The rear wheel of a robot mower turns on a plain pin in a plastic fork. The pin has to come out again when the wheel is worn, and it lives in wet grass and dirt.

- Fork: 35 mm wide outside, with two legs 3.6 mm thick and a gap of 27.8 mm at the pin; holes of 8 mm in line through both.
- Wheel: plastic, 26 mm wide, bore 8.2 mm at its middle, running directly on the pin.
- Retention on one side: a DIN 6799 clip of size 7, 0.9 mm thick.
- Load: up to 93 N across the pin, when the whole mower comes down on this wheel.
- 30,000 pins a year.

Taking the load at mid-span between the middles of the legs, the pin bends under 93 × 31.4 / 4 = 730 N mm. At 7.94 mm diameter that is about 15 MPa, so strength is no issue; the diameter follows from the holes and gives the plastic wheel a broad bearing.

Stainless 304 doesn't rust in wet grass and can be cold headed. One blow forms the head, 11 mm across and 2.5 mm thick, which stops the pin on one side. The clip's groove is then rolled, so nothing is cut at all.

The groove starts 35.3 mm under the head, which leaves 0.3 mm of play over the fork: the legs aren't pinched, and the wheel keeps its own play between them. The groove is 7 mm at its root and 0.95 mm wide. Behind it the pin runs on to 38.3 mm, so that the groove has a sound shoulder, and ends in a 0.5 mm chamfer that leads it through the holes.

The part in build123d (millimetres):

```python
"""Caster pin."""

from build123d import *

SHAFT_D = 8
FORK_W = 35
CLIP_GROOVE = (7, 0.95)  # for a DIN 6799 7 clip


def polygon(points, r=0):
    """A polygon as a face on z = 0; r rounds all its corners, or each by its own radius."""
    anticlockwise = sum(a[0] * b[1] - a[1] * b[0] for a, b in zip(points, points[1:] + points[:1])) > 0
    with BuildSketch() as sketch:
        Polygon(*(points if anticlockwise else points[::-1]), align=None)
        for point, radius in zip(points, r if isinstance(r, list) else [r] * len(points)):
            if radius:
                fillet(sketch.vertices().sort_by_distance((*point, 0))[0], radius)
    return sketch.face()


def turned(profile, r=0):
    """The solid of revolution of (radius, z) points about z."""
    return Solid.revolve(Plane.XZ * polygon(profile, r), 360, Axis.Z)


def join(*solids):
    add(list(solids))


def clip_groove(r, z):
    root, width = CLIP_GROOVE
    return [(r, z), (root / 2, z), (root / 2, z + width), (r, z + width)]


def pin_profile():
    """Radius and height from under the head: shank and groove for a DIN 6799 7 clip."""
    r, groove = SHAFT_D / 2 - 0.03, FORK_W + 0.3
    return [(5.1, -2.5), (5.5, -2.1), (5.5, 0), (r, 0), *clip_groove(r, groove), (r, groove + 2.5), (r - 0.5, groove + 3)]


profile = pin_profile()
with BuildPart() as pin:
    join(turned([(0, profile[0][1]), *profile, (0, profile[-1][1])]))

result = pin.part
```
